Design the support on which a robot's front camera head, 0.5 kg, is tilted by hand from 34° up to 31° down. It stands on a flat lid that has two M4 threads, 11 mm to each side of the centre. The tilt axis runs crosswise, 54 mm above the lid. The head has two lugs on that axis, with their inner faces 54 mm apart. A 1 mm friction washer of 24 mm diameter lies inside each lug, and an M5 screw presses each joint with 900 N. A bump can push the head with 50 N from any side. It is used outdoors, and 30 are made a year.

Lugs 54 mm apart, less two washers, leave 52 mm for the support's outside width. A U of flat bar fits that directly: 3 × 24 mm 5052-H32, bent twice with a 4.5 mm inside radius. A milled block would turn mostly into chips.

The bar's 24 mm width matches the washers. Each leg is squeezed between its washer and the nut inside, so the 900 N doesn't bend it.

A sideways push of 50 N, 54 mm up, gives 2.7 N·m. The two legs share it. The weakest section is the base at a screw hole, where 29 mm³ of section modulus remains and the stress is about 46 MPa. Fore and aft, they are far stiffer.

The legs end 10 mm above the axis. Both 5.5 mm pivot holes are drilled in line after bending, because errors of the bends would otherwise tilt the axis. Two 4.5 mm holes in the base take the lid's screws, whose heads lie on the flat between the bends.

The part in OpenSCAD (millimetres):

```openscad
// Head yoke.

$fn = 96;
eps = 0.01;

SIDES = [1, -1];
CLEAR_4 = 4.5;  // ISO 273, medium
CLEAR_5 = 5.5;

LID_TOP = 176;
FRONT_HEAD_AT = [0, -182, 230];
YOKE_T = 3;
YOKE_HALF = 26;
YOKE_W = 24;
YOKE_SCREW_X = 11;

YOKE_PIVOT_Z = FRONT_HEAD_AT[2] - LID_TOP;
YOKE_BEND_R = 4.5;  // inside
YOKE_H = YOKE_PIVOT_Z + 10;

// A front view (x, z) from bottom to top, with its lower corners rounded.
module outline(half, bottom, top, radius) {
    hull() {
        for (s = SIDES)
            translate([s * (half - radius), bottom + radius])
                circle(radius);
        translate([-half, bottom + radius])
            square([2 * half, top - bottom - radius]);
    }
}

module yoke_profile() {
    difference() {
        outline(YOKE_HALF, 0, YOKE_H, YOKE_BEND_R + YOKE_T);
        outline(YOKE_HALF - YOKE_T, YOKE_T, YOKE_H + eps, YOKE_BEND_R);
    }
}

difference() {
    rotate([90, 0, 0])
        linear_extrude(YOKE_W, center = true)
            yoke_profile();

    // pivots
    translate([0, 0, YOKE_PIVOT_Z])
        rotate([0, 90, 0])
            cylinder(d = CLEAR_5, h = 2 * (YOKE_HALF + eps), center = true);

    // lid screws
    for (s = SIDES)
        translate([s * YOKE_SCREW_X, 0, -eps])
            cylinder(d = CLEAR_4, h = YOKE_T + 2 * eps);
}
```
